The pilot has to watch a probe at work, and this piece holds the camera. It sits on top of a frame, on a flat bar with two M4 threads 137 mm apart, and comes off by hand.

Measure from midway between the threads, on the bar's top. The wall is 55.5 mm ahead. The probe touches it in a 74 mm square centred 114 mm below; the pilot also wants to see the wall above that. The camera is 28 × 28 × 11 mm and weighs 18 g. Its wide lens is 26 across and 19 long, and a 3 mm lead leaves at one side. A separate cap closes the back with four 2.2 mm tapping screws.

The mount must also fit the frame's sides, on threads at the same pitch. There, hinge leaves fill the space more than 6.5 mm ahead of the thread line, from 48.5 mm out. Thirty a year, outdoors.

A tilted box on a long bridge has no common machining direction and carries only 18 g, so it is printed in PA12.

The lens's front stands 14.5 mm above the bar and 16 mm ahead, looking 48° down. Its axis meets the wall about 29 mm below the bar's top. The probe's middle is then 25° off the axis and the lowest corners 31°, which needs a field of at least 62°. The wide lens is what makes this low position possible.

The bridge is 17 mm wide and 4.5 mm thick, with 4.6 mm holes for two M4 knob screws. On a side of the frame its front edge would hit the hinge leaves. From 46 mm out it is therefore cut back to 5.5 mm from the screw line, which clears them by 1 mm.

The camera drops into a 28.4 mm square pocket from behind. Four 1.7 mm pilot holes take the cap's screws.

The part in CadQuery (millimetres):

```python
"""Camera mount. The bridge lies on the crossbar at Y = 0."""

import cadquery as cq

PILOT_D = 1.7
PILOT_L = 8
POST_AT = 68.5
BRIDGE_T, BRIDGE_W = 4.5, 17
BRIDGE_RELIEF, BRIDGE_RELIEF_X = 3, (38, 46)  # clears the hinge leaves when the bridge stands on a side of the frame
CAMERA_TILT, LENS_Y, LENS_DEPTH, LENS_D, LENS_L = 48, 14.5, -16, 26, 17
CAMERA_SIZE = (28, 28, 11)
CAMERA_BOX = (40, 38)
CAMERA_BOX_R = 7.5
CAMERA_WALL = 2
CAMERA_SCREW = (12, 16.6)
CAMERA_RIB_D = 6.4

LENS_PLANE = cq.Plane(
    cq.Location((0, LENS_Y, -LENS_DEPTH), (CAMERA_TILT, 0, 0)) * cq.Location((0, 0, -LENS_L))
)
CAMERA_BACK = CAMERA_WALL + CAMERA_SIZE[2]
CAMERA_SCREWS = [(i * CAMERA_SCREW[0], j * CAMERA_SCREW[1]) for i in (-1, 1) for j in (-1, 1)]


def camera_body(top=1):
    """The box's body, with a rib over each of the two upper screws."""
    plan = cq.Sketch().rect(*CAMERA_BOX).vertices().fillet(CAMERA_BOX_R)
    ribs = (
        cq.Workplane(LENS_PLANE)
        .pushPoints([(x, y) for x, y in CAMERA_SCREWS if y * top > 0])
        .circle(CAMERA_RIB_D / 2)
        .extrude(-CAMERA_BACK)
    )
    return cq.Workplane(LENS_PLANE).placeSketch(plan).extrude(-CAMERA_BACK).union(ribs)


corners = [LENS_PLANE.toWorldCoords(p) for p in ((0, 4, -1), (0, 1 - CAMERA_BOX[1] / 2, 1 - CAMERA_BACK))]

mount = (
    cq.Workplane("XZ")
    .slot2D(2 * POST_AT + BRIDGE_W, BRIDGE_W)
    .pushPoints([(-POST_AT, 0), (POST_AT, 0)])
    .circle(2.3)
    .extrude(-BRIDGE_T)
)
front, relieved, end = BRIDGE_W / 2, BRIDGE_W / 2 - BRIDGE_RELIEF, POST_AT + BRIDGE_W
for s in (-1, 1):
    relief = (
        cq.Workplane("XZ")
        .polyline([(s * BRIDGE_RELIEF_X[0], front), (s * BRIDGE_RELIEF_X[1], relieved), (s * end, relieved), (s * end, front)])
        .close()
        .extrude(-BRIDGE_T)
    )
    mount = mount.cut(relief)

neck = (
    cq.Workplane("YZ")
    .polyline([(1, BRIDGE_W / 2), (1, -BRIDGE_W / 2), (corners[1].y, corners[1].z), (corners[0].y, corners[0].z)])
    .close()
    .extrude(CAMERA_BOX[0] / 2, both=True)
)
mount = mount.union(neck).union(camera_body())

inside = cq.Workplane(LENS_PLANE).workplane(offset=-CAMERA_WALL)
pocket = inside.rect(CAMERA_SIZE[0] + 0.4, CAMERA_SIZE[1] + 0.4).extrude(-(CAMERA_SIZE[2] + 1))
lens = inside.circle(LENS_D / 2 + 0.3).extrude(LENS_L + CAMERA_WALL + 1)
cable = (
    cq.Workplane("YZ", origin=LENS_PLANE.toWorldCoords((-CAMERA_BOX[0] / 2, -8, -8)))
    .circle(2.2)
    .extrude(7, both=True)
)
pilots = (
    cq.Workplane(LENS_PLANE)
    .workplane(offset=-CAMERA_BACK)
    .pushPoints(CAMERA_SCREWS)
    .circle(PILOT_D / 2)
    .extrude(PILOT_L)
)

result = mount.cut(pocket).cut(lens).cut(cable).cut(pilots)
```
